A robot figure needs claw hands that carry a 2 g prop with a handle 10 to 11 mm thick, pushed in between the tips. The hand turns on the forearm's axis, stays at any angle, and can be pulled off and put back by an adult without tools. The ABS forearm ends in a flat face of 8 x 4.8 mm, which is the datum; in its middle is a 3 mm hole, 3.2 deep, with a small countersink, opening into a notch 3.7 mm wide and 1.7 long. Beside the hanging arm, a wall stands 6 mm from the forearm's middle plane; the arm can be swung forward, clear of it. Both hands are alike: 20,000 a year, with no side core in the mould.

Something wider than the hole has to pass it again and again, so the hand is TPU of 90 Shore A. Its 2.9 mm peg ends in a 3.5 mm bead, which squeezes by 14% through the hole and opens out in the notch. The bead's sloping back bears on the hole's edge and draws the hand onto its seat. I estimate 20 N to pull it off, to be tested.

Four soft nubs round the peg measure 3.3 mm across in the 3 mm hole; their rubbing holds the angle.

The claw is an open ring, 9.6 mm inside and 17.4 outside. The inside is 0.4 to 1.4 mm narrower than the handles, so it grips every one of them. At 11.8 mm it would be 0.8 to 1.8 mm wider than they are, and the prop would slide out endwise when the ring lies level. The tips stand about 7.6 mm apart; they spread by up to 3.4 mm as a handle snaps in, and it doesn't fall back out between them. The claw is 6 mm wide, which keeps it 3 mm from the wall while it lies flat to it. Turned across, it reaches 8.7 mm from the middle plane and would strike the wall after little more than 20°, so the arm is swung clear before the hand is turned further. A flat at the back seats on the forearm. The outside is crowned and the inside has a low ridge, both highest in the middle plane, where the two-plate mould parts.

The part in CadQuery (millimetres):

```python
"""Hand. An open ring about Z; the wrist's peg points to +Y. The origin is the ring's centre; the forearm's face lies at y = 8.4."""

import math
import cadquery as cq

RUN = 0.2  # radius at the peg's root
WRIST_D, WRIST_SOCKET_L, WRIST_PEG_L, WRIST_PLAY = 3, 3.2, 4.3, 0.1
BEAD_D, BEAD_BACK, BEAD_LAND, BEAD_TIP_D = 3.5, 0.15, 0.25, 2.6  # the peg's bead snaps out behind the socket and draws the hand onto its seat; it pulls out at about 20 N
NUBS, NUB_R, NUB_Y, NUB_GRIP = 4, 0.7, 1.6, 0.3  # a ring of soft nubs, oversize across the socket, holds the wrist with about 5 mN m
CLAW_OD, CLAW_ID, CLAW_W, CLAW_CROWN, CLAW_OPEN, CLAW_FLAT = 17.4, 9.6, 6, 0.4, 52, 8.4  # the inside squeezes a handle of 10 to 11 mm
CLAW_RIDGE, CLAW_TIP_LEAN = 0.25, 7  # a ridge runs round the inside and over both tips


def tan(angle):
    return math.tan(math.radians(angle))


outer, inner, side, peg = CLAW_OD / 2, CLAW_ID / 2, CLAW_W / 2, (WRIST_D - WRIST_PLAY) / 2

section = (
    cq.Sketch()
    .arc((outer - CLAW_CROWN, -side), (outer, 0), (outer - CLAW_CROWN, side))
    .segment((inner + CLAW_RIDGE, side))
    .segment((inner, 0))
    .segment((inner + CLAW_RIDGE, -side))
    .close()
    .assemble()
    .vertices(">Y or <Y")
    .fillet(0.3)
)
claw = cq.Workplane("XZ").placeSketch(section).revolve(360, (0, 0), (0, 1))

opening = (
    cq.Workplane("XY")
    .polyline([(0, 0), (-CLAW_OD * tan(CLAW_OPEN), -CLAW_OD), (CLAW_OD * tan(CLAW_OPEN), -CLAW_OD)])
    .close()
    .extrude(CLAW_W, both=True, taper=-CLAW_TIP_LEAN)
)
flat = cq.Workplane("XZ", origin=(0, CLAW_FLAT, 0)).rect(2 * CLAW_OD, 2 * CLAW_W).extrude(-CLAW_OD)

wrist = (
    cq.Workplane("XY", origin=(0, CLAW_FLAT, 0))
    .moveTo(0, 0)
    .lineTo(0, WRIST_PEG_L)
    .lineTo(BEAD_TIP_D / 2, WRIST_PEG_L)
    .lineTo(BEAD_D / 2, WRIST_SOCKET_L + BEAD_BACK + BEAD_LAND)
    .lineTo(BEAD_D / 2, WRIST_SOCKET_L + BEAD_BACK)
    .lineTo(peg, WRIST_SOCKET_L - BEAD_BACK)
    .lineTo(peg, RUN)
    .tangentArcPoint((RUN, -RUN))
    .close()
    .revolve(360, (0, 0), (0, 1))
)
nubs = (
    cq.Workplane("XZ", origin=(0, CLAW_FLAT + NUB_Y, 0))
    .polarArray(NUB_R - (WRIST_D + NUB_GRIP) / 2, 0, 360, NUBS)
    .sphere(NUB_R, combine=False)
)

result = claw.cut(opening).cut(flat).union(wrist).union(nubs)
```
